This cap carries a size 23 stepper linear actuator on its machine, closes the stator's front and holds the front rotor bearing. Behind the mounting face, the stator (56.4 mm square, bore 38.16) begins at 11.2 mm and the 38 mm rotor at 12.95, with 0.08 mm of air round it; the 28 x 7 mm bearing lies from 5.2 to 12.2 under a 28 x 1.5 mm washer, a wave washer 1.4 mm high and an M29 x 0.75 ring, 3 mm thick, fitted from the front, and an eight-sided winding head, 20.5 mm from the axis at its inside and 25.7 mm to its outer flats, stands 5 mm ahead of the stator. The machine takes a 38.1 ±0.05 mm register in a recess 2 mm deep, and M5 screws on a 47.14 mm square with 8.5 mm heads behind the flange; four M3 x 40 pan-head screws clamp the stator with their heads below the face, the first, seen from the front, 25 mm to the right of the axis and 15.5 mm below it, and the others every 90 degrees from there. Thrust is 890 N either way; 10,000 a year.

I die-cast it in A380 and turn it from both sides, since only the mounting face, the register, the seats and the thread need lathe accuracy. The flange is 5 mm thick. Behind it the corners step in to 19 mm from the centre lines, with a 5 mm radius in the corner, so the nearest metal is 4.39 mm from each mounting hole's centre and clears the 4.25 mm radius of an M5 head.

A spigot of 38.14 mm, 1.3 high, centres the cap in the stator and ends 0.45 mm short of the rotor. The bearing slides in a 28.01 mm seat. The M29 thread's inner diameter of 28.2 mm lets the washer drop through from the front.

The winding room is eight-sided, leaving solid corners for the M3 screws. Their heads, 2.4 mm high, sit in pockets 2.9 deep. The pockets open sideways, because the holes lie 3.2 mm from the edge and a pocket needs 3.6. The register is 1.5 mm high, with a fine groove round its root so that it seats square.

The model, in build123d:

```python
"""Front cap."""

import math
from build123d import *

FRAME = 56.4  # NEMA 23 flange
FLANGE_T = 5
CORNER_R = 3
MOUNT_PITCH = 47.14  # NEMA 23 hole pattern
MOUNT_D = 5.2
PILOT_D = 38.1  # NEMA 23 pilot
PILOT_H, PILOT_CHAMFER = 1.5, 0.5
PILOT_RELIEF, PILOT_RELIEF_W = 0.1, 0.4  # groove in the flange's face, round the pilot's root
PILOT_RUNOUT = 2.4  # the groove runs out at the turning tool's 3 degrees
FRONT_L = 11.2
RELIEF = 19  # walls of the corner reliefs, from the centre lines
RELIEF_R = 5  # clears the head of an M5 cap screw
TIE_AT = (25, -15.5)  # repeats every 90 degrees
TIE_CLEAR = 3.4
POCKET_D, POCKET_DEEP, POCKET_R = 7.2, 2.9, 0.8
DRAFT_OUT, DRAFT_IN = 1, 3
STOCK = 0.4  # cast on the faces that are turned
EDGE_R = 0.5  # cast edges
ROOM_FLAT, ROOM_SLANT, ROOM_R, ROOM_FILLET = 26.4, 26.15, 2, 0.8  # eight-sided room for the winding heads
FRONT_FLOOR = 4.5
SPIGOT_H = 1.3  # centres each cap on two whole sheets of the honed bore; its end is faced, 0.45 short of the rotor
SPIGOT_UNDERCUT = 0.25
LEAD_IN = 0.3
ROTOR_D, AIR_GAP = 38, 0.08
BORE_D = ROTOR_D + 2 * AIR_GAP
SPIGOT_D = BORE_D - 0.02
BEARING_D = 28
SEAT_D = BEARING_D + 0.01  # H7, the outer rings slide
WAVE_H = 1.4
RING_D = 29
RING_FACE = 0.7
RING_T = 3
WAVE_Z = RING_FACE - RING_T - WAVE_H


def tan(degrees):
    return math.tan(math.radians(degrees))


def turned(point, degrees):
    """A point of the plane, turned about the axis."""
    c, s = math.cos(math.radians(degrees)), math.sin(math.radians(degrees))
    return (point[0] * c - point[1] * s, point[0] * s + point[1] * c)


TIES = [turned(TIE_AT, 90 * k) for k in range(4)]


def section(*points):
    """A half section (radius, z) to revolve about the axis."""
    with BuildSketch(Plane.XZ) as half:
        with BuildLine():
            Polyline(*points, close=True)
        make_face()
    return half.sketch


def outline(points, z=0):
    """A polygon of (x, y) or (x, y, corner radius), at a height."""
    with BuildSketch(Plane.XY.offset(z)) as shape:
        with BuildLine():
            Polyline(*[p[:2] for p in points], close=True)
        make_face()
        for x, y, r in (p for p in points if len(p) == 3):
            fillet(shape.vertices().sort_by_distance((x, y, 0))[0], r)
    return shape.sketch


def body_corners():
    """The square with its four corner reliefs, shared by the stator and both caps."""
    quarter = [(FRAME / 2, RELIEF, CORNER_R), (RELIEF, RELIEF, RELIEF_R), (RELIEF, FRAME / 2, CORNER_R)]
    return [(*turned(p, 90 * k), p[2]) for k in range(4) for p in quarter]


def octagon(flat, slant, *radius):
    """Corners of an octagon, by the distances of its square and its slanting sides."""
    near = slant * math.sqrt(2) - flat
    return [(*turned(p, 90 * k), *radius) for k in range(4) for p in ((flat, near), (near, flat))]


def hub_casting(seat, way, floor):
    """The bearing hub with stock round its spigot, drafted from the spigot's end down to the room's floor.
    The end is drawn at its faced height; the die must add stock there."""
    top, r = seat + way * SPIGOT_H, BORE_D / 2 + 0.25
    return section((0, top), (r, top), (r + abs(top - floor) * tan(DRAFT_IN), floor), (0, floor))


def spigot_cut(seat, way):
    """What the lathe takes off for the seat on the stator and the spigot, whose root lies a little below the seat."""
    r, c, under = SPIGOT_D / 2, LEAD_IN, SPIGOT_UNDERCUT
    points = [(FRAME, 0), (r + 2, 0), (r + 2, -under), (r, -under), (r, SPIGOT_H - c), (r - 2 * c, SPIGOT_H + c), (FRAME, SPIGOT_H + c)]
    return section(*[(x, seat + way * z) for x, z in points])


def front_cap_casting():
    with BuildPart() as cap:
        with BuildSketch(Plane.XY.offset(-FLANGE_T)):
            RectangleRounded(FRAME, FRAME, CORNER_R)
        extrude(amount=FLANGE_T + STOCK, taper=DRAFT_OUT)
        extrude(outline(body_corners(), -FLANGE_T), amount=FRONT_L - FLANGE_T + STOCK, dir=(0, 0, -1), taper=DRAFT_OUT)
        revolve(section((0, 0), (PILOT_D / 2 + STOCK + 0.1, 0), (PILOT_D / 2 + STOCK, PILOT_H), (0, PILOT_H)), Axis.Z)
        # Room for the winding heads, round the bearing hub
        with BuildPart(mode=Mode.SUBTRACT) as room:
            extrude(outline(octagon(ROOM_FLAT, ROOM_SLANT, ROOM_R), -FRONT_L - STOCK),
                    amount=FRONT_L + STOCK - FRONT_FLOOR, dir=(0, 0, 1), taper=DRAFT_IN)
            revolve(hub_casting(-FRONT_L, -1, -FRONT_FLOOR), Axis.Z, mode=Mode.SUBTRACT)
            fillet(room.edges().group_by(Axis.Z)[-1], ROOM_FILLET)
        revolve(hub_casting(-FRONT_L, -1, -FRONT_FLOOR), Axis.Z)
        # Cored bore, narrowest at the parting
        mouth, end = SEAT_D / 2 - 0.3, -FRONT_L - SPIGOT_H
        waist = mouth - (PILOT_H + FLANGE_T) * tan(DRAFT_IN)
        revolve(section((0, PILOT_H), (mouth, PILOT_H), (waist, -FLANGE_T), (mouth, end), (0, end)), Axis.Z, mode=Mode.SUBTRACT)
        # Open pockets for the heads of the tie screws
        with BuildPart(mode=Mode.PRIVATE) as pocket:
            with BuildSketch(Plane.XY.offset(-POCKET_DEEP)):
                with Locations((TIE_AT[0] + POCKET_D / 2, TIE_AT[1])):
                    SlotCenterToCenter(POCKET_D, POCKET_D)
            extrude(amount=POCKET_DEEP + 1, taper=-DRAFT_IN)
            fillet(pocket.edges().group_by(Axis.Z)[0], EDGE_R)
        with PolarLocations(0, 4):
            add(pocket.part, mode=Mode.SUBTRACT)
        mouths = [e for e in cap.edges().filter_by(GeomType.LINE)
                  if abs(e.tangent_at().Z) > 0.9 and e.center().Z > -POCKET_DEEP
                  and min(math.dist((e.center().X, e.center().Y), t) for t in TIES) < POCKET_D * 0.75
                  and max(abs(e.center().X), abs(e.center().Y)) > FRAME / 2 - 0.5]
        fillet(mouths, POCKET_R)
    return cap.part


end, c, edge = -FRONT_L - SPIGOT_H, LEAD_IN, PILOT_CHAMFER
with BuildPart() as cap:
    add(front_cap_casting())
    # Flange face and pilot
    r = PILOT_D / 2
    revolve(section((FRAME, 0), (r + PILOT_RUNOUT, 0), (r + PILOT_RELIEF_W, -PILOT_RELIEF), (r, -PILOT_RELIEF), (r, PILOT_H - edge),
                    (r - edge - c, PILOT_H + c), (FRAME, PILOT_H + c)), Axis.Z, mode=Mode.SUBTRACT)
    # Seat on the stator, and spigot
    revolve(spigot_cut(-FRONT_L, -1), Axis.Z, mode=Mode.SUBTRACT)
    # Thread of the ring, and the bearing's seat
    revolve(section((0, PILOT_H), (RING_D / 2, PILOT_H), (RING_D / 2, WAVE_Z), (SEAT_D / 2, WAVE_Z), (SEAT_D / 2, end + c),
                    (SEAT_D / 2 + c, end), (0, end)), Axis.Z, mode=Mode.SUBTRACT)
    with GridLocations(MOUNT_PITCH, MOUNT_PITCH, 2, 2):
        Hole(MOUNT_D / 2)
    with Locations(TIES):
        Hole(TIE_CLEAR / 2)

result = cap.part
```
